This door shuts off the mains side of a machine's control cabinet. 120 a year.

Heights are from the floor. The opening is 480 mm wide, from 200 to 1460. The door closes on the flat steel round it, on a foam seal 10 wide and 5 thick that should be squeezed by 30%. The seal sits on a 10 mm deep frame fixed inside the door. Two hinges are welded to one side, their axis 8 mm outside it.

Opposite, 222 mm from the middle at 1000, comes a quarter-turn lock with an M16 body, 14 mm across two flats. A safety magnet needs two M4 studs 78 apart, 224 from the middle on the lock's side, centred at 600.

Two 120 mm fans blow air in. It leaves through this door, centred at 800, level with the inverter's exhaust, through a filter mat 360 x 150 held by four M4 studs at 336 x 126. No finger may reach in. The shop is dusty.

The door is a folded tray of 1.5 mm DC01, laser-cut with all its openings. At 510 x 1290 mm it overlaps the opening by 15 on every side, which gives the seal its landing.

Depth follows from the seal: 1.5 of sheet, 10 of frame and 3.5 of squeezed foam make flanges of 15 mm. Their edges then just reach the cabinet as the foam is compressed by 30%.

Air leaves by 36 slots, 5 mm wide and 85 long, in three columns of twelve centred at 800. They give about 150 cm² of free area, too narrow for a finger, and all lie within the mat. The bars between columns keep the sheet stiff.

The lock's hole has two flats, 14.3 apart, so the body cannot turn with the key. Six 4 mm holes take pressed-in studs for mat and magnet.

The edges of the flanges and slots are broken by 0.3 and brushed, since people grip this door, and it is powder-coated.

CAD program (FreeCAD, mm):

```python
"""Rear door, seen from outside: the origin is the middle of its outer face, 830 above the floor, with y up and x toward the lock.

The constants give heights from the floor, and x as seen from inside.
"""

import math
import FreeCAD as App
import Part
from FreeCAD import Vector

DOWN = Vector(0, 0, -1)
BOTH = (-1, 1)
SHEET_EDGE = 0.3
SHEET = 1.5
OPENING_W = 480
PANEL_DEPTH = 15
REAR_DOOR_Z = (200, 1460)
REAR_LAP = 15
REAR_W = OPENING_W + 2 * REAR_LAP
REAR_H = REAR_DOOR_Z[1] - REAR_DOOR_Z[0] + 2 * REAR_LAP
VENT_X, VENT_Z, VENT_L, VENT_ROWS, VENT_PITCH, FILTER_W, FILTER_H, FILTER_INSET = (-105, 0, 105), 800, 80, 12, 10, 360, 150, 12  # air outlet, level with the inverter's exhaust
FILTER_STUDS = [(i * (FILTER_W / 2 - FILTER_INSET), j * (FILTER_H / 2 - FILTER_INSET)) for i in BOTH for j in BOTH]
MAGNET_X = -224
INTERLOCK_Z = 600
INTERLOCK_STUD = 39
VENT_STUDS = [(x, VENT_Z + z) for x, z in FILTER_STUDS]
MAGNET_STUDS = [(MAGNET_X, INTERLOCK_Z + j * INTERLOCK_STUD) for j in BOTH]
LOCK_X = -222
LOCK_Z = 1000
LOCK_D = 16
LOCK_FLATS = 14


def mid(ends):
    return (ends[0] + ends[1]) / 2


def row(count, pitch, centre=0):
    return [centre + (k - (count - 1) / 2) * pitch for k in range(count)]


def line(a, b):
    return Part.LineSegment(a, b).toShape()


def arc(a, b, c):
    return Part.Arc(a, b, c).toShape()


def slot(width, length, x, y, z, depth):
    """A round-ended slot along x, its length between the two centres."""
    r = width / 2
    x1, x2 = x - length / 2, x + length / 2
    a, b = Vector(x1, y - r, z), Vector(x2, y - r, z)
    c, d = Vector(x2, y + r, z), Vector(x1, y + r, z)
    wire = Part.Wire([
        line(a, b),
        arc(b, Vector(x2 + r, y, z), c),
        line(c, d),
        arc(d, Vector(x1 - r, y, z), a),
    ])
    return Part.Face(wire).extrude(Vector(0, 0, depth))


def folded(across, depth, t=SHEET):
    """The section of a sheet with two flanges folded down round square bends of inner radius t."""
    x, z = across / 2 - 2 * t, -2 * t  # centre of the right bend
    k = math.sqrt(0.5)
    sides, feet = [], []
    for r in (2 * t, t):
        p = [
            Vector(-x - r, 0, -depth),
            Vector(-x - r, 0, z),
            Vector(-x - r * k, 0, z + r * k),
            Vector(-x, 0, z + r),
            Vector(x, 0, z + r),
            Vector(x + r * k, 0, z + r * k),
            Vector(x + r, 0, z),
            Vector(x + r, 0, -depth),
        ]
        sides.append([line(p[0], p[1]), arc(p[1], p[2], p[3]), line(p[3], p[4]), arc(p[4], p[5], p[6]), line(p[6], p[7])])
        feet.append((p[0], p[7]))
    outer, inner = sides
    right = line(feet[0][1], feet[1][1])
    left = line(feet[1][0], feet[0][0])
    return Part.Face(Part.Wire(outer + [right] + inner[::-1] + [left]))


def pan(w, h, depth, t=SHEET):
    """A sheet with its face on z = 0 and four flanges folded down, relieved at the corners."""
    channels = []
    for across, along, angle in ((w, h, 0), (h, w, 90)):
        length = along - 4 * t - 0.5
        channel = folded(across, depth, t).extrude(Vector(0, length, 0))
        channel.translate(Vector(0, -length / 2, 0))
        channel.rotate(Vector(0, 0, 0), Vector(0, 0, 1), angle)
        channels.append(channel)
    return channels[0].fuse(channels[1]).removeSplitter()


def break_rims(shape, size, t=SHEET):
    """Breaks both edges of each cut that a sheet has so far."""
    cuts = [face for face in shape.Faces if 2 * face.Area < t * face.OuterWire.Length]
    return shape.makeChamfer(size, [edge for face in cuts for edge in face.Edges if abs(edge.Length - t) > 1e-4])


def pierce(shape, d, places, t=SHEET):
    """Holes through a sheet whose face is z = 0."""
    return shape.cut([Part.makeCylinder(d / 2, t, Vector(x, y, 0), DOWN) for x, y in places])


def lock_hole(x, y, play=0, t=SHEET):
    """Two flats keep the lock from turning in the door."""
    barrel = Part.makeCylinder((LOCK_D + play) / 2, t, Vector(x, y, -t))
    width = LOCK_FLATS + play
    flats = Part.makeBox(width, 2 * LOCK_D, t, Vector(x - width / 2, y - LOCK_D, -t))
    return barrel.common(flats)


leaf = pan(REAR_W, REAR_H, PANEL_DEPTH)
leaf = leaf.cut([slot(5, VENT_L, x, y, -SHEET, SHEET) for x in VENT_X for y in row(VENT_ROWS, VENT_PITCH, VENT_Z - mid(REAR_DOOR_Z))])
leaf = break_rims(leaf, SHEET_EDGE)
leaf = leaf.cut(lock_hole(-LOCK_X, LOCK_Z - mid(REAR_DOOR_Z), 0.3))
leaf = pierce(leaf, 4, [(-x, z - mid(REAR_DOOR_Z)) for x, z in VENT_STUDS + MAGNET_STUDS])

result = leaf
Part.show(result)
```
